Six brass tabs of 3 g are lifted 10 mm and carried 250 mm at 300 mm/s by suction cups, all on one part. From the middle of its lifting guide, which has two M5 threads 24 mm apart across the travel, the cups lie at 105 and 145 mm each way along the travel, in rows at -187.5, -62.5 and +62.5 mm across it. Each cup screws in from below with a 3.5 mm long M5 thread and needs its own vacuum connection. A vacuum manifold sits on top at the middle row, on two M4 screws 12 mm apart along and 44 mm across. When raised, the underside passes 11.5 mm below welding electrodes. Twelve are needed a year.

Only 11.5 mm is free under the electrodes, so nothing may stand on top where the cups are. The part is a flat comb, laser-cut from 9.53 mm 6061 plate, which leaves 2.0 mm of air.

- **Vacuum from the side:** each cup's thread meets an M5 port in the finger's edge, at half thickness. About 2.3 mm of metal stays above and below the port.
- **Fingers:** three of them, 18 mm wide and 320 mm long, carry four cups each. A 30 mm wide backbone joins them, with 8 mm fillets in the corners.
- **Mass:** about 0.6 kg, which matters more than the 20 g of tabs. A solid plate over the same area would weigh about 2.2 kg.
- **Off-centre guide:** the comb's middle lies 62.5 mm from the lifting guide, which adds about 0.4 N m to the guide. I accept that, since the cup rows fix it.
- **Finish:** edges are broken on the mill, because the comb is too long to tumble. Then it is anodised.

The part in build123d (millimetres):

```python
"""Transfer beam."""

from build123d import *

Y = Vector(0, 1, 0)
Z = Vector(0, 0, 1)
ORIGIN = [(0, 0, 0)]
PITCH = {3: 0.5, 4: 0.7, 5: 0.8, 6: 1, 8: 1.25, 12: 1.75}
TAP_DRILL = {3: 2.5, 4: 3.3, 5: 4.2, 6: 5, 8: 6.8, 12: 10.2}
CLEARANCE = {3: 3.4, 4: 4.5, 5: 5.5, 6: 6.6, 8: 9}
COUNTERBORE = {3: 6.5, 4: 8.2, 5: 10, 6: 11, 8: 15}
WASHER = {4: (4.3, 9, 0.8), 5: (5.3, 10, 1), 6: (6.4, 12, 1.6), 8: (8.4, 16, 1.6)}  # ISO 7089
PLATE = 9.53
LANE_PITCH = 125
LANES = [185 + k * LANE_PITCH for k in range(3)]
TRANSFER_Y = LANES[1] + LANE_PITCH / 2
TRANSFER_STROKE = 250
GUIDED_HOLES = 24
CUPS_APART = 40
FINGER = 18
PORT_THREAD = 3.5
MANIFOLD_SCREWS = [(-6, -22, 0), (6, 22, 0)]


def aim(point, way, x_dir=None):
    return Location(Plane(origin=Vector(point), x_dir=x_dir, z_dir=way))


def span(size, middle=0):
    return middle - size / 2, middle + size / 2


def grid(x_apart, y_apart, z=0, middle=(0, 0)):
    """Two or four points about a middle."""
    return [(x, y, z) for x in sorted(set(span(x_apart, middle[0]))) for y in sorted(set(span(y_apart, middle[1])))]


def rounds(d, length, points=ORIGIN, way=Z, mode=Mode.ADD):
    with Locations(*[aim(p, way) for p in points]):
        Cylinder(d / 2, length, align=(Align.CENTER, Align.CENTER, Align.MIN), mode=mode)


def holes(d, depth, points=ORIGIN, way=Z):
    rounds(d, depth, points, way, Mode.SUBTRACT)


def tapped(m, depth, points=ORIGIN, way=Z):
    """Blind threads, with the tap drill's run-out."""
    holes(m, depth, points, way)
    holes(TAP_DRILL[m], depth + 2.5 * PITCH[m], points, way)


def cleared(m, depth, points=ORIGIN, way=Z, sink=0, washer=False):
    """Clearance holes, counterbored sink deep for the head or its washer."""
    holes(CLEARANCE[m], depth, points, way)
    if sink:
        holes(WASHER[m][1] + 1 if washer else COUNTERBORE[m], sink, points, way)


CUPS_X = [x for middle in span(TRANSFER_STROKE) for x in span(CUPS_APART, middle)]
CUPS = [(x, y - TRANSFER_Y) for y in LANES for x in CUPS_X]


def transfer_beam_blank():
    bar = 30
    with BuildPart() as blank:
        with BuildSketch() as comb:
            with Locations(*[(0, y - TRANSFER_Y) for y in LANES]):
                SlotCenterToCenter(2 * CUPS_X[-1] + 12, FINGER)
            with Locations((0, LANES[1] - TRANSFER_Y)):
                Rectangle(bar, 2 * LANE_PITCH)
            fillet(comb.vertices().filter_by(lambda v: 1 < abs(v.X) < bar), 8)
        extrude(amount=PLATE)
        holes(4, PLATE, [(x, LANES[1] - TRANSFER_Y + y) for x, y, _ in MANIFOLD_SCREWS])
        cleared(5, PLATE, grid(0, GUIDED_HOLES))
    return blank.part


CUP_PORTS, PORT_TAP = [(x, y - FINGER / 2, PLATE / 2) for x, y in CUPS], PORT_THREAD + 1.3

with BuildPart() as beam:  # the cups are fed from the side, so that the fingers pass under the electrodes
    add(transfer_beam_blank())
    tapped(5, PORT_TAP, CUPS)
    holes(5, PORT_TAP, CUP_PORTS, Y)
    holes(TAP_DRILL[5], FINGER / 2 - 1, CUP_PORTS, Y)

result = beam.part
```
